- Neighbours, measured from one outer face of a forked link: cheeks at 0 to 3.8 mm and 12.2 to 16 mm, with the 8 mm thick tail eye of a cutting jaw between them. All bores are 8 mm.
- Job: pivot between the link and the jaw of a bolt cutter. The jaw swings 57° relative to the link.
- Load: up to 8.2 kN sideways from the jaw in a cut.
- The fork must not be squeezed onto the jaw, however hard the joint is tightened.
- Fitted when head and handles are already assembled, and taken out with spanners to change jaws.
- Rain, mud, occasional oil.
- 40,000 a year.

It has to come out with spanners, which points to a bolt, and a shoulder keeps the fork free. The plain shank is 16.2 mm long, 0.2 mm more than the fork's width, so a nut tightens on the shoulder and not on the cheeks.

The shank is 7.9 mm, which gives 0.1 mm of play, and it passes through all three bores, so no thread bears on them. Bending is 4.1 kN × 4.1 mm, or about 350 N/mm². Hardened 23MnB4 of class 10.9 yields at about 940.

The end is M6 and reaches 23 mm. A 4.7 mm relief, 1.2 mm long, lies between shoulder and thread so that the nut can run right up. The hexagon head is 10 mm across flats and only 3 mm high. The bolt is cold headed, its relief and thread are rolled, and it is zinc plated.

The model, in CadQuery:

```python
"""Tail bolt."""

import cadquery as cq

LINK_T = 16
TAIL_D = 8
PLAY = 0.1
TAIL_HEAD = (10, 3)
TAIL_THREAD = 6
TAIL_BOLT_L = 23
END_PLAY = 0.2  # of a pivot in its fork
TAIL_SHANK = LINK_T + END_PLAY
RELIEF_D, RELIEF_TO = 4.7, TAIL_SHANK + 1.2  # lets the tail nut run up to the shoulder
POINT = 0.6
LEAD = 0.2


def shank(*steps):
    """Cylinders of (diameter, depth of their lower end, chamfer there), one under the other from z = 0."""
    rod = cq.Workplane("XY")
    start = 0
    for d, end, lead in steps:
        level = cq.Workplane("XY", origin=(0, 0, -start))
        rod = rod.copyWorkplane(level).circle(d / 2).extrude(start - end)
        if lead:
            rod = rod.faces("<Z").edges().chamfer(lead)
        start = end
    return rod


def cheese(flats, height):
    """The chamfered round from which a hexagon is trimmed."""
    return (
        cq.Workplane("XY")
        .circle(0.6 * flats)
        .extrude(height)
        .edges("%CIRCLE")
        .chamfer(0.11 * flats)
    )


def hexagon(flats, height):
    prism = (
        cq.Workplane("XY")
        .polygon(6, flats, circumscribed=True)
        .extrude(height)
        .rotate((0, 0, 0), (0, 0, 1), 30)
    )
    return cheese(flats, height).intersect(prism)


def bolt(head, *steps):
    return head.union(shank(*steps))


result = bolt(
    hexagon(*TAIL_HEAD),
    (TAIL_D - PLAY, TAIL_SHANK, LEAD),
    (RELIEF_D, RELIEF_TO, 0),
    (TAIL_THREAD, TAIL_BOLT_L, POINT),
)
```
